- Ties an air cylinder's 8 mm piston rod to a guide rod 15 mm beside it, so that the tool can't turn. Twist reaches 0.1 N m.
- The piston rod is chromed, plain and round. When retracted, 9 mm of it stand free ahead of the body, and the plate must then stay 1 mm off the body. Its place along the rod is set at assembly.
- The guide rod has a 4 mm spigot whose shoulder stops on the plate's rear face. It must be replaceable, and its spacing and direction must be true, as its bush has only 0.05 mm of play each way.
- Light flags bolt to the front with two M4 screws. From the piston rod's axis, with the guide rod at -15 mm across, they lie at 10.5 across and 5.5 down, and at -10.5 across and 5.5 up.
- A push of up to 220 N may land on the plate.
- It should stay within the body's 40 x 26 mm outline. 4,000 are needed a year.

Nine millimetres of free rod less the 1 mm gap leave 8 mm, and the plate uses all of it. It is milled from aluminium 6061-T6 flat bar, 33 x 20 mm, and nickel plated. Both rod seats are reamed in one set-up, which keeps their spacing and direction true.

A set screw on the piston rod would mark the chrome. A slit clamp grips all round, wherever assembly has set the plate. The 1 mm slit runs 8 mm past the rod's axis, so that the jaws bend easily, and an M3 screw closes it 6 mm from the axis. At 1.4 N m the screw pulls about 1.4/(0.2 x 0.003) = 2.3 kN. I estimate a hold of 1,100 N along the rod, five times the push, to be tested.

The guide's spigot has a 4 mm hole and an M3 set screw from below. The two M4 threads are blind, with 5 mm of full thread.

The model, in CadQuery:

```python
"""Plate. Origin on the piston rod's axis in the front face; the clamp screw goes in from +z."""

import cadquery as cq

PITCH = {3: 0.5, 4: 0.7, 5: 0.8, 6: 1.0}  # ISO metric coarse
THREAD_MOUTH = 0.2  # countersink beyond a tapped hole's major diameter, a side
TAP_LEAD = 1.5  # pitches that a bottoming tap goes past the full thread of a blind hole
TAP_ROOM = 1.5  # pitches of core hole under the tap's tip
EDGE = 0.2  # broken edges
LEAD = 0.3  # lead-in of seats and shaft ends
END_OFFSET = 15  # of the guide rod from the piston rod
ROD_D = 8
GUIDE_SPIGOT_D = 4  # H7 seat in the plate, on whose rear face the rod's shoulder stops
PLATE_THICKNESS = 8
PLATE_WIDTH = 20
PLATE_CLAMP_SIDE = 13.5
PLATE_GUIDE_SIDE = 19.5
PLATE_CORNER = 0.4
SLIT = 1
SLIT_PAST = 8  # beyond the rod's axis, so that the jaws bend easily
CLAMP_OFFSET = 6
CLAMP_THREAD = 3
CLAMP_HOLE_D = 3.2  # ISO 273 fine
CLAMP_CBORE_D = 6.5
CLAMP_CBORE_DEPTH = 3.5
SET_THREAD = 3
TOOLING_THREAD = 4
TOOLING_DEPTH = 5  # full thread
TOOLING_Y, TOOLING_Z = 10.5, 5.5  # two holes on a diagonal about the rod
TOOLING_HOLES = [(TOOLING_Y, -TOOLING_Z), (-TOOLING_Y, TOOLING_Z)]


def tap_drill(thread):
    return round(thread - PITCH[thread], 1)


def tap_depth(thread, depth):
    """Where the tap's tip stops, for full thread to that depth."""
    return depth + TAP_LEAD * PITCH[thread]


def core_depth(thread, depth):
    return tap_depth(thread, depth) + TAP_ROOM * PITCH[thread]


middle = PLATE_THICKNESS / 2
faces = [
    cq.Workplane(cq.Plane(origin=(x, 0, 0), xDir=(0, 1, 0), normal=(way, 0, 0)))
    for x, way in ((0, -1), (PLATE_THICKNESS, 1))
]
plate = (
    cq.Workplane("YZ")
    .center((PLATE_CLAMP_SIDE - PLATE_GUIDE_SIDE) / 2, 0)
    .rect(PLATE_CLAMP_SIDE + PLATE_GUIDE_SIDE, PLATE_WIDTH)
    .extrude(PLATE_THICKNESS)
    .edges("|X")
    .fillet(PLATE_CORNER)
    .faces("<X or >X")
    .edges()
    .chamfer(EDGE)
)

# Reamed seats of both rods
for face in faces:
    plate = (
        plate.copyWorkplane(face)
        .pushPoints([(0, 0)])
        .cskHole(ROD_D, ROD_D + 2 * LEAD, 90, middle)
        .copyWorkplane(face)
        .pushPoints([(-END_OFFSET, 0)])
        .cskHole(GUIDE_SPIGOT_D, GUIDE_SPIGOT_D + 2 * EDGE, 90, middle)
    )

# Two tooling threads in the front face
tooling_points = [(y, -z) for y, z in TOOLING_HOLES]
plate = (
    plate.copyWorkplane(faces[0])
    .pushPoints(tooling_points)
    .hole(tap_drill(TOOLING_THREAD), core_depth(TOOLING_THREAD, TOOLING_DEPTH))
    .copyWorkplane(faces[0])
    .pushPoints(tooling_points)
    .cskHole(
        TOOLING_THREAD,
        TOOLING_THREAD + 2 * THREAD_MOUTH,
        90,
        tap_depth(TOOLING_THREAD, TOOLING_DEPTH),
    )
)

# Clamp screw: counterbore and clearance above the slit, thread below it
top = cq.Workplane("XY", origin=(middle, 0, PLATE_WIDTH / 2))
bottom = cq.Workplane(cq.Plane(origin=(middle, 0, -PLATE_WIDTH / 2), xDir=(1, 0, 0), normal=(0, 0, -1)))
plate = (
    plate.copyWorkplane(top)
    .pushPoints([(0, CLAMP_OFFSET)])
    .cboreHole(CLAMP_HOLE_D, CLAMP_CBORE_D, CLAMP_CBORE_DEPTH, PLATE_WIDTH / 2)
    .copyWorkplane(bottom)
    .pushPoints([(0, -CLAMP_OFFSET)])
    .cskHole(CLAMP_THREAD, CLAMP_THREAD + 2 * THREAD_MOUTH, 90, PLATE_WIDTH / 2)
)

# Set screw's thread and the clamp's slit
plate = (
    plate.copyWorkplane(bottom)
    .pushPoints([(0, END_OFFSET)])
    .cskHole(SET_THREAD, SET_THREAD + 2 * THREAD_MOUTH, 90, PLATE_WIDTH / 2)
)
slit = (
    cq.Workplane("XY")
    .box(PLATE_THICKNESS, SLIT_PAST + PLATE_CLAMP_SIDE, SLIT, centered=(False, False, True))
    .translate((0, -SLIT_PAST, 0))
)

result = plate.cut(slit)
```
